This is the front leg of a 40 kg drone that lands vertically. It is changed from outside when damaged, and 150 are needed a year.

Datum: midway between the two screws of the clevis that holds it; y aft, z up. The clevis has a slot 6.1 wide, open below, from y = -16 to 16, with its roof at z = 7 and its mouth at z = -7. Two M4 screws cross it at y = ±9, z = 0. The belly's outside is at z = 12. Behind the clevis the belly has a slot 8 wide that ends at y = 66; the leg should fill most of it.

A rubber foot, centred under the clevis at y = 0, has a pocket 30 × 6 and 10 deep, whose floor is at z = -194.5.

A hard landing pushes up with 1.2 kN at y = 0, and the clevis then rises 11 mm. Mud, rain, -20 to 50 °C.

Clevis slot and foot pocket both want a 6 mm blade, so the leg is one flat profile, laser-cut from 6 mm 7075-T6, with two 4.5 mm holes drilled in a jig. Such sheet can be some 0.2 mm over its size, and the clevis slot leaves only 0.1 mm, so a head of the sheet's full thickness may be 0.1 mm too thick to go in, even without paint. One face of the head is therefore milled after painting, from its front end to y = 18, to leave 5.9 ± 0.1 mm, the other face's paint included. A wiped-on conversion coat then guards the bare metal, and adds next to no thickness.

The foot stands plumb under the clevis, so a landing puts no turning moment on the two screws. Between them the blade rakes aft and reaches y = 61 at the belly, where its top enters the skin's slot by 1 mm. That leaves 1 mm at each side and 5 mm behind.

From there a head 14 mm high reaches forward into the clevis and bears on its roof. The head's neck is the weak section: 1.2 kN × 16 mm is 19 N m, which gives about 100 MPa in 5.9 × 14 mm. The blade below is some 35 mm deep, and the 38 mm offset from the load puts only about 45 MPa in it. The tip is 30 mm wide, straight for 11 mm, and fills the foot's pocket.

The part in FreeCAD (millimetres):

```python
"""Nose leg. Its head reaches forward to stand in the clevis, plumb over the foot.
Drawn flat: x is aft and y is up, measured from the drone's deck, so the datum between the two screws lies at x = 0, y = -167.
The blade's thickness runs from z = 0 to 6, the milled head's to 5.9."""

import math
import FreeCAD as App
import Part
from FreeCAD import Vector

CLEAR = {3: 3.4, 4: 4.5, 5: 5.5}
stance = 1.3  # degrees nose down on its legs
deck_height = 370.6
belly = -155
leg_t = 6
head_t = 5.9  # milled after painting, to 6.0 at most, since the clevis's slot is 6.1 wide
foot_socket = 10
nose_tip, buffer_size, buffer_sole = 30, (12, 36), 18  # width of the leg's tip; width and length of its rubber foot; rubber under the tip
nose_foot_y = 404
nose_neck = (428, 465)  # where the nose leg meets the belly
leaf_z = -148
clevis_size, clevis_roof, clevis_screw_ys = (20, 32, 26), 12, (-9, 9)


def floor_z(y):
    """Height of the floor in the fuselage's frame."""
    return -(deck_height + y * math.sin(math.radians(stance))) / math.cos(math.radians(stance))


nose_tip_z = floor_z(nose_foot_y - buffer_size[1] / 2 + 3) + buffer_sole
nose_head = (leaf_z - clevis_size[2], leaf_z - clevis_roof)  # bottom and top of what stands in the clevis
nose_screw_z = sum(nose_head) / 2
nose_leg_holes = [Part.makeCylinder(CLEAR[4] / 2, leg_t + 2, Vector(y, nose_screw_z, -1)) for y in clevis_screw_ys]

throat, nape = (y - nose_foot_y for y in nose_neck)
(low, high), half, shin = nose_head, clevis_size[1] / 2, nose_tip_z + foot_socket + 1
head = [(nape, belly + 1), (half + 8, belly + 1), (half + 3, high), (-half, high), (-half, low), (half, low), (throat - 3, low - 8)]
outline = [(-nose_tip / 2, nose_tip_z), (nose_tip / 2, nose_tip_z), (nose_tip / 2, shin), (nape, belly - 5), *head, (-nose_tip / 2, shin)]
points = [Vector(x, y, 0) for x, y in outline]
leg = Part.Face(Part.makePolygon(points + points[:1])).extrude(Vector(0, 0, leg_t))
leg = leg.makeFillet(1.5, [e for e in leg.Edges if e.BoundBox.ZLength > leg_t / 2])

# one face of the head, to 2 behind the clevis
milled = Part.makeBox(2 * half + 3, high - low + 9, leg_t + 1 - head_t, Vector(-half - 1, low - 8, head_t))
leg = leg.cut(milled)
for hole in nose_leg_holes:
    leg = leg.cut(hole)

result = leg
Part.show(result)
```
